- Job: in the dry, sealed tub of a pool cleaner, this gear passes the drive motor's torque to a cross shaft, one to one.
- Mating gear: steel, 20 teeth, module 1.5, 20°, 10 mm wide, centre distance 30 mm. Datum: its inner face. From 10 to 13 mm it has a Ø15 hub.
- The mating gear sits on a plain D-shaft and must not be able to wander outward by more than about 1 mm.
- Shaft: Ø12, stainless, pushed through the gear during assembly. A Ø3 cross hole lies 16 mm from the datum, for a slotted spring pin 18 mm long.
- Torque: 1.5 N m rated, 2.4 N m peak, in both directions.
- No grease can be renewed for the life of the product.
- Yearly number: 20,000.

One to one at 30 mm gives 20 teeth of module 1.5. The peak of 2.4 N m puts 160 N on them. The load is modest, but it reverses for years on the grease of the first assembly, so I choose sintered steel, hardened. The teeth of both gears must be greased then: dry, steel on steel would scuff and wear. At 20,000 a year pressing is cheaper than hobbing, and it needs no draft, so the teeth bear across their whole width.

The teeth are 11 mm long. Behind them a flange, Ø33 and 2 mm thick, overlaps the mating gear's teeth with 1 mm of play. It keeps that gear on its shaft without a clip, and clears its Ø15 hub by 6 mm.

An 18 mm hub follows, 7 mm long, for the pin. Each end of the pin carries 2,400 / 12 = 200 N, little for a 3 mm spring pin. The 12.1 mm bore slides on the shaft. The cross hole cannot be pressed, so it is drilled before hardening. The hub's root has a 0.8 mm radius.

CAD program (FreeCAD, mm):

```python
"""Shaft gear. Sintered and hardened; its teeth need no draft, so they bear across their whole width."""

import math
import FreeCAD as App
import Part
from FreeCAD import Vector

ROOT_R = 0.8
SPUR_M, SPUR_TEETH, SPUR_W, SPUR_X, SPUR_PLAY = 1.5, 20, 10, 35, 1
SHAFT_GEAR_FLANGE, SHAFT_GEAR_HUB, SHAFT_GEAR_BORE = (33, 2), (18, 7), 12.1  # diameter and height of each; the bore slides on the cross shaft


def polar(centre, reach, angle):
    return (centre[0] + reach * math.cos(math.radians(angle)), centre[1] + reach * math.sin(math.radians(angle)))


SHAFT_PIN_X = 51
SHAFT_PIN_D = 3


def spline(points):
    curve = Part.BSplineCurve()
    curve.interpolate(points)
    return curve.toShape()


def gear(module, teeth, z=0, thin=0.0):
    """An involute outline at height z, 20 degrees, a tooth on +x; each flank stands back by thin."""
    pitch, angle = module * teeth / 2, math.radians(20)
    base, tip, root = pitch * math.cos(angle), pitch + module - thin, pitch - 1.25 * module - thin
    involute = lambda a: math.tan(a) - a
    half = lambda r: math.degrees(module * math.pi / 4 / pitch - thin / base + involute(angle) - involute(math.acos(min(base / r, 1))))
    radii, step, edges = [root + (tip - root) * k / 4 for k in range(5)], 360 / teeth, []
    for a in (step * k for k in range(teeth)):
        at = lambda r, b: Vector(*polar((0, 0), r, a + b), z)
        edges += [spline([at(r, -half(r)) for r in radii]),
                  Part.makeLine(at(tip, -half(tip)), at(tip, half(tip))),
                  spline([at(r, half(r)) for r in reversed(radii)]),
                  Part.makeLine(at(root, half(root)), at(root, step - half(root)))]
    return Part.Face(Part.Wire(edges))


flange = SPUR_W + SPUR_PLAY
hub = flange + SHAFT_GEAR_FLANGE[1]
top = hub + SHAFT_GEAR_HUB[1]

wheel = gear(SPUR_M, SPUR_TEETH, thin=0.06).extrude(Vector(0, 0, flange))
wheel = wheel.fuse(Part.makeCylinder(SHAFT_GEAR_FLANGE[0] / 2, SHAFT_GEAR_FLANGE[1], Vector(0, 0, flange)))  # keeps the motor gear on its shaft
wheel = wheel.fuse(Part.makeCylinder(SHAFT_GEAR_HUB[0] / 2, SHAFT_GEAR_HUB[1], Vector(0, 0, hub))).removeSplitter()

hub_foot = [e for e in wheel.Edges
            if isinstance(e.Curve, Part.Circle)
            and abs(e.Curve.Center.z - hub) < 0.01
            and abs(e.Curve.Radius - SHAFT_GEAR_HUB[0] / 2) < 0.01]
wheel = wheel.makeFillet(ROOT_R, hub_foot)

wheel = wheel.cut(Part.makeCylinder(SHAFT_GEAR_BORE / 2, top))
wheel = wheel.cut(Part.makeCylinder(SHAFT_PIN_D / 2, 2 * SHAFT_GEAR_HUB[0],
                                    Vector(-SHAFT_GEAR_HUB[0], 0, SHAFT_PIN_X - SPUR_X), Vector(1, 0, 0)))

result = wheel
Part.show(result)
```
